A set of centrifuge tubes, 0.85 kg in all, is lifted from its bucket by this part, which also holds the set together. Heights are from the bucket's pivot axis. The tubes stand in a base whose deck is at −40.5 mm and whose flat sole is at −74.5 mm, with a groove beneath for a strap. The bucket's floor below it is lowest in the middle, at −79.4 mm, and curves up toward both legs with a radius of 70 mm. Three guide plates, each 18.5 mm high, are stacked on the deck. Base and plates have slots on both sides, 43.85 to 49.8 mm from the middle and 19.6 mm wide. Inside each slot the plates have a catch 1.5 mm deep and 8.6 mm wide, with its floor 6.5 mm below the plate's top. In the base, ways of the same depth and width run right through, so that barbs can pass from beneath. The bucket's rim is at +26 mm, and gloved fingers need at least 15 mm above it. Plates must come off for washing but never while being carried. It is autoclaved; 2,400 a year.

The set is best carried from beneath, so this is a U: a strap under the base and two legs up through the slots. PP-GF30 is springy enough for snaps and bears the autoclave. It is moulded on its side, parted down the middle of the tabs, so the barbs need no slides.

The strap is 4 mm thick and stops 0.5 mm above the sole, so the base stands on the bench and not the handle. The tabs reach +48 mm, 22 mm above the rim, with two small ribs for grip.

The barbs face inward, so pinching the tabs to lift drives them deeper, and spreading frees the plates. The top barb is 1.5 mm proud. A rib outside each leg props it at the deck, 51 mm below, so passing the barb strains the leg by about 0.3%. The same barb on the lowest plate, 14 mm above the prop, would need about 4%, so the lower barbs are only 0.5 mm.

The model, in build123d:

```python
"""Handle."""

from functools import cache
from math import sqrt
from build123d import *

PIVOT_R = 139
BREAK = 0.5  # the strap's gap to the bucket's floor, and its height above the sole
HALF_W = 60
FLOOR_AT = 218.4
FLOOR_R = 70
TIERS = 3
TIER_H = 18.5
BASE_Z = -40.5
DRAFT = 0.7
SOLE_Z = -74.5  # the flat on which an adapter stands on the bench, about 50 x 90
TAB_W, TAB_T, TAB_AT, TAB_Z, TAB_R, GRIP, GRIP_Z = 19, 4, 44, 48, 6, 1, (29.5, 42)
HOOK, HOOK_W, HOOK_H, PLAY = 1.5, 8, 6, 0.15  # the top barbs, which hold the whole stack on the handle
LOW_HOOK = 0.5  # those of the lower tiers, where a leg is stiffer


def rounded(corners):
    """A face from its corners, (x, y) or (x, y, radius)."""
    with BuildSketch(mode=Mode.PRIVATE) as face:
        Polygon(*[corner[:2] for corner in corners], align=None)
        for x, y, *radius in corners:
            if radius:
                fillet(face.vertices().sort_by_distance((x, y))[0], *radius)
    return face.face()


def strap(depth):
    """The room between the handle's legs (depth 0), or that with the handle (depth TAB_T)."""
    half, radius, centre = TAB_AT + depth, FLOOR_R - BREAK - TAB_T + depth, PIVOT_R + FLOOR_R - FLOOR_AT
    knee = centre - sqrt(radius**2 - half**2)
    with BuildSketch(mode=Mode.PRIVATE) as face:
        with BuildLine():
            ThreePointArc((-half, knee), (0, centre - radius), (half, knee))
            Polyline((half, knee), (half, TAB_Z + 1), (-half, TAB_Z + 1), (-half, knee))
        make_face()
        fillet(face.vertices().group_by(Axis.Y)[0], 7 + depth)
        split(bisect_by=Plane.ZX.offset(SOLE_Z + BREAK + TAB_T - depth))
    return face.face()


def barb(x, z, proud):
    return rounded([(x, z), (x + proud, z), (x + proud, z + 0.6), (x, z + 3.5 * abs(proud))])


@cache
def make_handle():
    """Barbs inside the legs hold the tiers: pinching the tabs sets them deeper, spreading the tabs frees them.
    Outside, a rib props each leg in the base's slot, and two more are the grip."""
    back = TAB_AT + TAB_T
    with BuildPart() as handle:
        with BuildSketch(Plane.XZ):
            add(strap(TAB_T))
            add(strap(0), mode=Mode.SUBTRACT)
            add([barb(back, BASE_Z - 1.5, HOOK + PLAY), *[barb(back, z, GRIP) for z in GRIP_Z]])
            mirror(about=Plane.YZ)
        extrude(amount=TAB_W / 2)
        with BuildSketch(Plane.XZ):
            add([barb(TAB_AT, BASE_Z + k * TIER_H - HOOK_H, -HOOK if k == TIERS else -LOW_HOOK) for k in range(1, TIERS + 1)])
            mirror(about=Plane.YZ)
        extrude(amount=HOOK_W / 2)
        draft(handle.faces() - handle.faces().filter_by(Axis.Y), Plane.XZ, DRAFT)
        mirror(about=Plane.XZ)
        with BuildSketch(Plane.YZ):
            with Locations((0, TAB_Z)):
                RectangleRounded(TAB_W, FLOOR_AT, TAB_R, align=(Align.CENTER, Align.MAX))
        extrude(amount=HALF_W, both=True, mode=Mode.INTERSECT)
    return handle.part


result = make_handle()
```
